- Fixed half of a centrifuge's lid hinge, on the back of the steel drum that forms the housing. It should shut in the hinge's springs.
- Datum: the centre of the drum's top face; mm.
- Drum: radius 205, upper corner rounded 12. M4 screws come from inside it, 27 down, at 11° and 22° to both sides of the back's middle. A rubber ring of radius 201 lies on top, its edge 3 down.
- Hinge axis: 214 back, 11 down; steel rod, 7.94 across.
- The lid's leaf turns on the rod outside this part, on a cheek at each end; the cheeks are 201 apart and end 8.5 below the axis when shut. Its lower back edge, 13 behind and 14.3 above the axis when shut, must come to rest on this part at 100°.
- Two torsion springs sit on the rod: coils 13.8 across, wire 2.3. At x ±92 one leg of each rises to the leaf and swings with it. The other presses backward, 22 below the axis, with about 47 N.
- Springs go in from below.
- 3,000 a year.

A hollow block can carry the rod, hide the springs and stop the lid, all in one piece. I mould it in PA6-GF30 with walls of about 3 mm, so that they cool evenly. A slide forms the curved face that lies on the drum.

The top is level with the drum's and reaches over its rounded corner to within 0.5 mm of the rubber ring, which closes the gap between them. The upper back edge is rounded 11 mm about the hinge axis, so the leaf can turn round it. The back face lies 11 mm from the axis and leans 3°; there the leaf's edge lands at 100°. The same wall takes the springs' fixed legs on its inside.

The underside is open, for springs, washers and nuts. Inside, the coils have about 1 mm of air. Two slots, 3.2 mm wide, run over the top and down the back to 4.6 mm below the axis, so the moving legs can follow the lid all the way. Rod and screw holes are drilled in one jig, which keeps them in line.

The part in CadQuery (millimetres):

```python
"""Hinge base. A hollow block on the drum's back, with its deck at z = 0; it shuts in rod and springs, and its back stops the open lid."""

from math import cos, radians, tan
import cadquery as cq

DRAFT = 1
CLEAR_M4 = 4.5
DRUM_R = 205
MOUTH_R = 160
RING_R = 201
HINGE_Y = 214
HINGE_Z = 206
HINGE_Z0 = 175
HINGE_T = 3
HINGE_DRAFT = 3
BARREL_R = 11
LEAF_W = 210
LEAF_T = 4.5
KNUCKLE_R = 8.5
DECK_Z = HINGE_Z + BARREL_R
HINGE_W = LEAF_W - 2 * (LEAF_T + 0.2 - (HINGE_Z - KNUCKLE_R - HINGE_Z0) * tan(radians(HINGE_DRAFT)))
HINGE_Y1 = HINGE_Y + BARREL_R / cos(radians(HINGE_DRAFT)) + (HINGE_Z - HINGE_Z0) * tan(radians(HINGE_DRAFT))
HINGE_SCREW_ANGLES, HINGE_SCREW_Z = (68, 79, 101, 112), 190
ROD_HOLE = 8.2
COIL_WIRE = 2.3
LEG_X = 92
LEG_REACH = 17
LEG_SLOT = 3.2


def turned(*outline):
    """A body of revolution about z, from (radius, height) corners."""
    return cq.Workplane("XZ").polyline(outline).close().revolve(360, (0, 0, 0), (0, 1, 0))


def hinge_seat():
    """What the hinge base leaves free for the drum; its deck reaches over the drum's corner to the top ring."""
    bottom = HINGE_Z0 - DECK_Z
    return (
        turned((0, bottom), (DRUM_R, bottom), (DRUM_R, -HINGE_T), (RING_R + 0.5, -HINGE_T), (RING_R + 0.5, 0), (0, 0))
        .edges("%CIRCLE")
        .edges(cq.selectors.RadiusNthSelector(-1))
        .edges(">Z")
        .fillet(HINGE_T / 2)
    )


def hinge_box(inset):
    bottom = HINGE_Z0 - DECK_Z
    box = (
        cq.Workplane("XY", origin=(0, HINGE_Y1 - inset - 80 / 2, bottom))
        .rect(HINGE_W - 2 * inset, 80)
        .extrude(-bottom - inset, taper=HINGE_DRAFT)
        .edges(">Z")
        .edges(">Y")
        .fillet(BARREL_R - inset)
    )
    if inset:
        box = box.cut(turned((0, bottom), (DRUM_R + inset, bottom), (DRUM_R + 1.17 * inset, 0), (0, 0)))
    return (
        box.edges("not |X")
        .filter(lambda e: e.Center().z > bottom + 1 and e.Center().y > MOUTH_R)
        .fillet(1.5 * HINGE_T - inset)
    )


drilled = True

leg_slots = (
    cq.Workplane("XY", origin=(0, 0, -BARREL_R - 2 * COIL_WIRE))
    .pushPoints([(s * LEG_X, HINGE_Y) for s in (-1, 1)])
    .slot2D(2 * (LEG_REACH + 1) + LEG_SLOT, LEG_SLOT, 90)
    .extrude(2 * BARREL_R, taper=-DRAFT)
)

base = hinge_box(0).cut(hinge_box(HINGE_T)).cut(hinge_seat()).cut(leg_slots)

if drilled:
    rod_hole = (
        cq.Workplane("YZ", origin=(0, HINGE_Y, -BARREL_R))
        .circle(ROD_HOLE / 2)
        .extrude(HINGE_W, both=True)
    )
    base = base.cut(rod_hole)

    screw_hole = (
        cq.Workplane("YZ", origin=(DRUM_R, 0, HINGE_SCREW_Z - DECK_Z))
        .circle(CLEAR_M4 / 2)
        .extrude(1.5 * HINGE_T, both=True)
    )
    for angle in HINGE_SCREW_ANGLES:
        base = base.cut(screw_hole.rotate((0, 0, 0), (0, 0, 1), angle))

result = base
```
